This piece closes the palm frame of an artificial hand over its motor and carries four fingers, under a shell, 100 a year. From the wrist coupling's end face (x to little finger, y to back, z to fingertips) the knuckles are at (-27.7, 2, 151.5), (-5.7, 8.5, 151.5), (17.7, 8.8, 148.5) and (37.7, 2.8, 134) mm, leaning 6, 5, 5 and 2 degrees and turned 21, 13, 4 and -3; flat feet lie 11.5 mm below them (little finger 9), each loaded with up to 1.7 N m. The frame laps behind y 4.6 above z 119.5; the 26 mm motor at x 8.5, y 2.5 ends at z 126 and needs a key's way; 3 mm rods at x -10.5 and 31.5, y -8 and 2, end at z 123.3; and 8 mm cord pulleys turn at y -3, at (x, z) (20.5, 130.1), (25, 123.1), (-23.2, 130.3) and (-17.6, 124.1), under a plate that is screwed on at y -4.7. Each finger's 1 mm cord comes down 7.8 mm to the palm side of its knuckle (little finger 6.1); the index and ring fingers' cords go over the pulleys, and the other two need a way straight on down.

Four feet at different heights and leans, the rods and the pulleys must keep their places to each other, so all of them belong to one piece, milled from 7075 aluminium.

Its backbone is a web 5.6 mm thick that laps the frame and is screwed to it in three places. Shelves grow from the web under the feet, each cut to its finger's lean. They are 4 mm thick, and 5 under the little finger. The middle finger's shelf is 9.5 mm wide; across its screw hole, 1.7 N m gives 1,700 × 6 / (6.8 × 4²) = 94 MPa. Two dowel holes and one screw hole in each shelf place and hold a finger.

The web and two blocks on its palm side take the rods' ends in blind holes with countersunk mouths, so that the bridge finds the rods as it is lowered. Bosses with reamed holes carry the pulleys' pins. The web is cut away over the motor, and a 2.8 mm hole on the motor's axis lets the key through.

CAD program (CadQuery, mm):

```python
"""Knuckle bridge. The frame's head, a piece of its own so that the drive drops in from above"""

import math
import cadquery as cq

NX, PY, NY, PZ, NZ = (-1, 0, 0), (0, 1, 0), (0, -1, 0), (0, 0, 1), (0, 0, -1)
LONG, SMALL = 1, 0.78
# at, lean, turn, build
FINGERS = {"index": ((-27.7, 2, 151.5), 6, 21, LONG), "middle": ((-5.7, 8.5, 151.5), 5, 13, LONG),
           "ring": ((17.7, 8.8, 148.5), 5, 4, LONG), "little": ((37.7, 2.8, 134), 2, -3, SMALL)}
BASE_DROP = 11.5
GUIDE_PIN = 1.5
BASE_SCREW_Y = 1.1
BASE_DOWELS = {LONG: [(-1.4, -1.5), (1.4, 3.7)], SMALL: [(1.4, -1.5), (-1.4, 3.7)]}
DOWEL = 2
DRIVE_X, DRIVE_Y = 8.5, 2.5
RELEASE_HOLE = 2.8
PRESS = 0.02
LEAD_IN = 0.3
PITCH = {2: 0.4, 2.5: 0.45, 3: 0.5, 4: 0.7}
CLEARANCE = {2: 2.2, 2.2: 2.4, 2.5: 2.7, 2.9: 3.1, 3: 3.4}
CORD_Y = -3
PULLEY_PIN = 2
SLIDER_X = {"ring": 31.5, "index": -10.5}
ROD_D = 3
ROD_L = 50
ROD_PITCH = 10
ROD_SEAT = 3
ROD_Y = (CORD_Y - ROD_PITCH / 2, CORD_Y + ROD_PITCH / 2)
RING_IDLERS, INDEX_IDLERS = [(20.5, 130.1), (25, 123.1)], [(-23.2, 130.3), (-17.6, 124.1)]  # the two of a pair keep the cord in each other's groove
RING_GUIDE = (21, -1.85, 135.5)  # a pin goes in here through two lugs, and brings the ring finger's cord into its idlers' plane
RING_GUIDE_L, RING_WAY = 8, (15.6, 19)
SHELF_Z = (71.8, 76.3)
ROD_BOTTOM = SHELF_Z[1] - ROD_SEAT
EYELET_D = 2.5
TENDON_EXIT = -7.8
FRAME_TOP = 119.5
BRIDGE_UNDERSIDE = 126.6
FRAME_FACE = -1
LAP_Y = 4.6
BLOCK_Y = -10.5
SEAT_Y = -1.4
UPPER_PLATE_Y = -4.7
MOTOR_BAY = (-6.3, 23.3)
SHELF_T = 4
UPPER_PLATE_SCREWS = [(-13, 132), (13, 131.6)]
BRIDGE_SCREWS = [(-24, 123), (-10.8, 127), (27.4, 127.3)]
SHELF_BACK = 15.5


def prism(points, start, end):
    """An outline of (x, z) points extruded along y; a third number rounds that corner."""
    body = cq.Workplane("XZ", origin=(0, start, 0)).polyline([p[:2] for p in points]).close().extrude(start - end)
    for p in points:
        if len(p) > 2:
            corner = cq.selectors.NearestToPointSelector((p[0], (start + end) / 2, p[1]))
            body = body.edges("|Y").edges(corner).fillet(p[2])
    return body


def rectangle(u0, u1, v0, v1, r=0):
    return [(u, v, r) if r else (u, v) for u, v in ((u0, v0), (u1, v0), (u1, v1), (u0, v1))]


def turned(profile, at=(0, 0, 0), along=PZ):
    """A profile of (radius, height) revolved about an axis."""
    body = cq.Workplane("XZ").polyline(profile).close().revolve(360, (0, 0, 0), (0, 1, 0))
    frame = cq.Plane(origin=at, normal=along)
    return cq.Workplane(obj=body.val().moved(cq.Location(frame)))


DRILL_POINT = 0.3  # height of a 118 degree point, in diameters


def drill(at, along, d, depth, tap=0, thread=0, sink=0):
    """A hole's cutter: finished diameter and full depth, tap size and thread length, countersink diameter."""
    mouth = (tap or d) / 2
    wall = [(sink / 2, -0.5), (sink / 2, 0), (mouth, sink / 2 - mouth)] if sink else [(mouth, -0.01)]
    if tap and thread < depth:
        wall += [(mouth, thread), (d / 2, thread)]
    end = mouth if thread >= depth else d / 2
    return turned([(0, wall[0][1]), *wall, (end, depth), (0, depth + DRILL_POINT * d)], at, along)


def base_place(finger):
    at, lean, turn, _ = finger
    return cq.Location(at) * cq.Location((0, 0, 0), (0, 1, 0), lean) * cq.Location((0, 0, 0), (0, 0, 1), turn)


def tapped(at, along, size, thread, through=False):
    depth = thread if through else thread + 3 * PITCH[size]
    return drill(at, along, round(size - PITCH[size], 2), depth, size, thread)


def reamed(at, along, d, depth, lead_in=LEAD_IN):
    """Its mouth, where the pin or bush goes in, is chamfered."""
    return drill(at, along, d, depth, sink=round(d + 2 * lead_in, 1))


def seat_point(finger, x, y=0, z=0):
    """A point of a finger base's underside."""
    build = finger[3]
    return (base_place(finger) * cq.Location((x, y, z - BASE_DROP * build))).toTuple()[0]


def seat_z(finger, x):
    middle = seat_point(finger, 0)
    return middle[2] - (x - middle[0]) * math.tan(math.radians(finger[1]))


def direction(place, way):
    tip, foot = (place * cq.Location(way)).toTuple()[0], place.toTuple()[0]
    return tuple(a - b for a, b in zip(tip, foot))


def bridge_holes():
    holes = []
    for finger in FINGERS.values():
        place, build = base_place(finger), finger[3]
        thick = SHELF_T + (build == SMALL)
        holes.append(drill(seat_point(finger, 0, BASE_SCREW_Y, -thick), direction(place, PZ), CLEARANCE[2.5], SHELF_T + 1.2))
        for x, y in BASE_DOWELS[build]:
            holes.append(reamed(seat_point(finger, x, y), direction(place, NZ), DOWEL + 0.03, thick + 0.1, 0.2))
    little = FINGERS["little"]
    eyelet = seat_point(little, 0, TENDON_EXIT * SMALL, -SHELF_T - 1)  # under the little finger's shelf, in line with its tendon
    return [*holes,
            *[drill((x, y, FRAME_TOP), PZ, ROD_D + 0.05, ROD_BOTTOM + ROD_L + 0.2 - FRAME_TOP, sink=ROD_D + 0.9) for x in SLIDER_X.values() for y in ROD_Y],
            drill((DRIVE_X, DRIVE_Y, BRIDGE_UNDERSIDE), PZ, RELEASE_HOLE, 13),
            drill(eyelet, direction(base_place(little), PZ), EYELET_D, SHELF_T + 1.2),
            drill(RING_GUIDE, NX, GUIDE_PIN + 0.05, RING_GUIDE_L),
            *[reamed((x, SEAT_Y, z), PY, PULLEY_PIN - PRESS, LAP_Y - SEAT_Y) for x, z in RING_IDLERS + INDEX_IDLERS],
            *[tapped((x, UPPER_PLATE_Y, z), PY, 2, 4.3) for x, z in UPPER_PLATE_SCREWS],
            *[tapped((x, LAP_Y, z), NY, 2.5, LAP_Y - FRAME_FACE, True) for x, z in BRIDGE_SCREWS]]


index, middle, ring, little = FINGERS.values()


def seat(finger, x0, x1, drop=0):
    lower = drop / math.cos(math.radians(finger[1]))
    return [(x, seat_z(finger, x) - lower) for x in (x0, x1)]


def shelf(finger, x0, x1, y0, y1, thick=SHELF_T):
    return prism([*seat(finger, x0, x1), *seat(finger, x1, x0, thick)], y0, y1)


left, right = MOTOR_BAY
web = [(-26.6, FRAME_TOP), (left, FRAME_TOP), (left, BRIDGE_UNDERSIDE, 1.6), (right - 1.5, BRIDGE_UNDERSIDE, 1.6), (right - 1.5, FRAME_TOP + 1.5), (right, FRAME_TOP), (34, FRAME_TOP), (34, seat_z(little, 34)), (33.5, 125),
       (30.5, 127), (29.8, 130.8), (24, 133), *seat(ring, 22.5, 10), *seat(middle, 0, -13), *seat(index, -22, -25), (-25, 131, 3), (-26.6, 127, 3)]
bridge = (
    prism(web, FRAME_FACE, LAP_Y)
    .union(shelf(index, -33.4, -24, FRAME_FACE, 8.2))
    .union(shelf(index, -33.4, -27.6, -2.5, FRAME_FACE))
    .union(shelf(middle, -11.5, -2, LAP_Y, SHELF_BACK))
    .union(shelf(ring, 12, 21.5, LAP_Y, SHELF_BACK))
    .union(shelf(little, 31.5, 40.2, -6, 8.6, SHELF_T + 1))
    .union(shelf(little, 40, 41, -6, LAP_Y, SHELF_T + 1))
    .union(prism(rectangle(29.2, 34, FRAME_TOP, 125), BLOCK_Y, FRAME_FACE))  # blocks for the guide rods
    .union(prism(rectangle(SLIDER_X["index"] - 2.5, SLIDER_X["index"] + 2.5, FRAME_TOP, 125), BLOCK_Y, FRAME_FACE))
    .cut(prism(rectangle(-7.3, -3.6, 120, 145), FRAME_FACE, 2))  # way of the middle finger's cord
)
for x0, x1, bottom in ((RING_GUIDE[0] - RING_GUIDE_L - 1.2, RING_WAY[0], 133), (RING_WAY[1], RING_GUIDE[0], RING_GUIDE[2] - 1.15)):
    bridge = bridge.union(prism([*seat(ring, x0, x1), (x1, bottom), (x0, bottom)], -4, FRAME_FACE))  # lugs for the ring finger's guide pin, and its cord's way
bridge = bridge.cut(prism(rectangle(*RING_WAY, 133, 145, 1.6), FRAME_FACE, 1))
bridge = bridge.cut(prism(rectangle(-2, 5, 129, 136, 1.6), FRAME_FACE, LAP_Y))
for x, z in UPPER_PLATE_SCREWS:
    bridge = bridge.union(turned(rectangle(0, 2.5, UPPER_PLATE_Y, FRAME_FACE), (x, 0, z), PY))
for x, z in RING_IDLERS + INDEX_IDLERS:
    bridge = bridge.union(turned(rectangle(0, 1.6, SEAT_Y, FRAME_FACE), (x, 0, z), PY))
for hole in bridge_holes():
    bridge = bridge.cut(hole)

result = bridge
```
